The top plate of a small tracked robot carries whatever the user mounts and closes the frame. Positions are in mm from its middle, x right, y rear.

- Load: 50 N, centred
- Rests on side-plate tabs that reach inward to x ±58; M3 nuts in them at x ±67.5, y ±32.5 and ±62.5, and 3.6 mm holes for users' brackets at x ±63, y ±40 and ±56
- Tracks run beside it from x ±85
- Holes for an Arduino Uno R3, from the board's corner: (13.97, 2.54), (15.24, 50.8), (66.04, 7.62), (66.04, 35.56)
- Opening for a servo body of 40 × 20, M3 screws on 48 × 10; the free bay below spans x ±21, y −3 to 20
- Clear flat area of at least 120 × 180
- Carries two forward-facing panel lamps with 12 mm threads
- Spare fixing holes for users' brackets
- Dry indoor and yard use; visible surface
- 1,000 a year

With this many openings and only 1,000 a year, laser cutting beats a punching die. I use 2 mm 5052, which folds well and takes anodising.

The tabs leave a span of 116 mm. If only 60 mm of the length carries the 50 N, the stress is 1,450 N mm / 40 mm³ = 36 MPa, far below yield.

The sheet is 150 × 200 mm, which leaves 10 mm to each track. The servo window is 41 × 21 mm, centred at y 7.5, so the body stays inside the free bay; a notch beside it passes the servo's lead. The Uno pattern takes the front half.

The lamps need an upright face, so a 105 mm wide flange is folded down at the front edge, through 85° with a 2 mm inside radius. Its two 12.2 mm holes stand 59 mm apart. Groups of 3.6 mm holes and several slots serve the users' brackets.

The model, in CadQuery:

```python
"""Deck. x and y from its middle; z from the ground, with the top face at z = 100."""

import math
import cadquery as cq

SIDES = (1, -1)  # right, left


def polar(centre, radius, angle):
    return centre[0] + radius * math.cos(math.radians(angle)), centre[1] + radius * math.sin(math.radians(angle))


def both_sides(points):
    return [(side * x, y) for x, y in points for side in SIDES]


SHEET = 2
BEND_R = 2
M3_CLEAR = 3.4
DECK_W, DECK_L, DECK_Z, DECK_CORNER = 150, 200, 100, 10
FLANGE_W, FLANGE_L, FLANGE_ANGLE, FLANGE_CORNER = 105, 26.5, 85, 13
LAMP_X, LAMP_DROP, LAMP_HOLE = 29.5, 11.5, 12.2
DECK_SCREW_X, DECK_SCREW_Y = 67.5, (-62.5, -32.5, 32.5, 62.5)
BRACKET_D, BRACKET_Y, BRACKET_HOLES = 3.6, 48, ((44, 15), (49, 8), (63, 8))  # four like groups of six holes
BRACKETS = [(x, way * BRACKET_Y + end * y) for x, y in BRACKET_HOLES for way in SIDES for end in SIDES]
UNO_AT, UNO_HOLES = (-41.5, -66.7), ((13.97, 2.54), (15.24, 50.8), (66.04, 7.62), (66.04, 35.56))  # Arduino Uno R3, from its corner
DECK_HOLES = {
    14.5: both_sides([(43, 0)]),
    13: [(0, 75)],
    8: both_sides([(36.5, -48), (31, -72.5)]),
    BRACKET_D: both_sides([(65, -90), (65, 90), (67.5, -10.5), (67.5, 10.5), (41, -16.5), (41, -79.5), *BRACKETS]),
    3.2: [(0, 62), (0, 52), (0, 26.5), *both_sides([(7, 57)]), *[(UNO_AT[0] + x, UNO_AT[1] + y) for x, y in UNO_HOLES]],
    3: [(-18.5, -23.2), (-18.5, -51.1), (11, -39.5), (24, -23.2), (24, -38.4), *both_sides([(20.5, -16), (20.5, -64.2)]),
        (0, 42.5), *both_sides([(10.2, 42.5), (10.2, 27.5), (3.4, 35), (10.2, 35), (17, 35)])],
}
DECK_SLOTS = [  # x, y, length, width, angle
    (0, -90, 84, 3, 0), (0, 90, 84, 3, 0), (0, -47, 30, 2, 0),
    *[(side * 33, 31.5, 23, 3, 90) for side in SIDES], *[(side * 57.5, 0, 23, 3, 90) for side in SIDES],
    *[(side * 58, way * 82, 20, 3, -45 * side * way) for side in SIDES for way in SIDES],
]
SERVO_Y, SERVO_WINDOW, SERVO_NOTCH, SERVO_LEAD = 7.5, (41, 21), (48, 10, 3.2), (3, 8)  # standard servo, 40 x 20 and 27 deep, M3 screws on 48 x 10
MICRO_Y, MICRO_WINDOW, MICRO_NOTCH = -77.3, (24, 12), (28, 2.6)  # micro servo, M2 screws 28 apart


def deck_sketch():
    deck = cq.Sketch().rect(DECK_W, DECK_L).vertices().fillet(DECK_CORNER).reset()
    for d, places in DECK_HOLES.items():
        deck.push(places).circle(d / 2, mode="s").reset()
    deck.push(both_sides([(DECK_SCREW_X, y) for y in DECK_SCREW_Y])).circle(M3_CLEAR / 2, mode="s").reset()
    for x, y, length, width, angle in DECK_SLOTS:
        deck.push([(x, y)]).slot(length - width, width, angle, mode="s").reset()
    deck.push([(0, SERVO_Y)]).rect(*SERVO_WINDOW, mode="s").reset()
    deck.push([(0, SERVO_Y + way * SERVO_NOTCH[1] / 2) for way in SIDES])
    deck.slot(SERVO_NOTCH[0], SERVO_NOTCH[2], mode="s").reset()
    deck.push([(SERVO_WINDOW[0] / 2, SERVO_Y)])  # notch for the servo's lead
    deck.rect(2 * SERVO_LEAD[0], SERVO_LEAD[1], mode="s").reset()
    deck.push([(0, MICRO_Y)]).rect(*MICRO_WINDOW, mode="s").slot(*MICRO_NOTCH, mode="s").reset()
    return deck


def flange_sketch():
    """The lamp flange, hanging from y = 0."""
    return (
        cq.Sketch()
        .push([(0, -FLANGE_L / 2)])
        .rect(FLANGE_W, FLANGE_L)
        .reset()
        .vertices("<Y")
        .fillet(FLANGE_CORNER)
        .reset()
        .push(both_sides([(LAMP_X, -LAMP_DROP)]))
        .circle(LAMP_HOLE / 2, mode="s")
        .reset()
    )


DECK_BEND = (0, -DECK_L / 2, DECK_Z - SHEET - BEND_R)
FLANGE_FACE = cq.Plane(
    origin=(0, *polar(DECK_BEND[1:], BEND_R + SHEET, 90 + FLANGE_ANGLE)),
    xDir=(1, 0, 0),
    normal=(0, *polar((0, 0), 1, 90 + FLANGE_ANGLE)),
)

top = cq.Workplane("XY", origin=(0, 0, DECK_Z)).placeSketch(deck_sketch()).extrude(-SHEET)
bend = (
    cq.Workplane("XZ", origin=DECK_BEND)
    .moveTo(0, BEND_R + SHEET / 2)
    .rect(FLANGE_W, SHEET)
    .revolve(FLANGE_ANGLE, (0, 0, 0), (1, 0, 0))
)
flange = cq.Workplane(FLANGE_FACE).placeSketch(flange_sketch()).extrude(-SHEET)

result = top.union(bend).union(flange)
```
